- Each of a drone's six arms leaves the body through a round hole. This piece closes the gap between arm and hole against splashes.
- Arm: carbon tube, 35 mm outside, ground to h8.
- Hole: 41 mm across, centred on the arm, in a 2 mm plastic wall.
- Datum: where the wall's outer surface would cross the arm's axis. The wall curves away from there, so the hole's edge lies 1.8 to 2.4 mm further in.
- The wall is split through the arm's axis. Both halves are taken off, up and down, with the arm in place.
- No load but vibration. The wall must stay free to move a little against the arm.
- Salt air and sun.
- Needed: 240 a year.

The piece stays on the arm, and the two halves of the wall close round it. It is turned and bored from 6061 tube in one chucking, so bore and neck are concentric, and then anodised against salt.

The bore is 35.2 mm, which leaves 0.1 mm all round for the epoxy that holds it to the tube. The neck is 40 mm across and runs from 10 mm inside the datum to 1 mm outside it. In the 41 mm hole it leaves a gap of 0.5 mm: enough for the wall to move and too little for much water.

Outside the wall a lip of 44 mm covers that gap, overlapping the hole by 1.5 mm all round. Since it stands wholly outside, both halves of the wall still lift straight off. From the lip the ring tapers to 38 mm, and its bore opens by 1 mm at that end.

The part in FreeCAD (millimetres):

```python
"""Arm ring. z runs outward along the arm from the neck's inner end, so the datum lies at z = 10."""

import FreeCAD as App
import Part
from FreeCAD import Vector

TUBE_D = 35
TUBE_BORE = TUBE_D + 0.2
RING_NECK = 40

neck = Part.makeCylinder(RING_NECK / 2, 11)
collar = Part.makeCylinder((RING_NECK + 4) / 2, 3, Vector(0, 0, 11))
taper = Part.makeCone((RING_NECK + 4) / 2, (RING_NECK - 2) / 2, 9, Vector(0, 0, 14))
outside = neck.multiFuse([collar, taper]).removeSplitter()

bore = Part.makeCylinder(TUBE_BORE / 2, 23)
bevel = Part.makeCone(TUBE_BORE / 2, (TUBE_BORE + 1) / 2, 0.5, Vector(0, 0, 22.5))
ring = outside.cut(bore).cut(bevel).removeSplitter()

result = ring
Part.show(result)
```
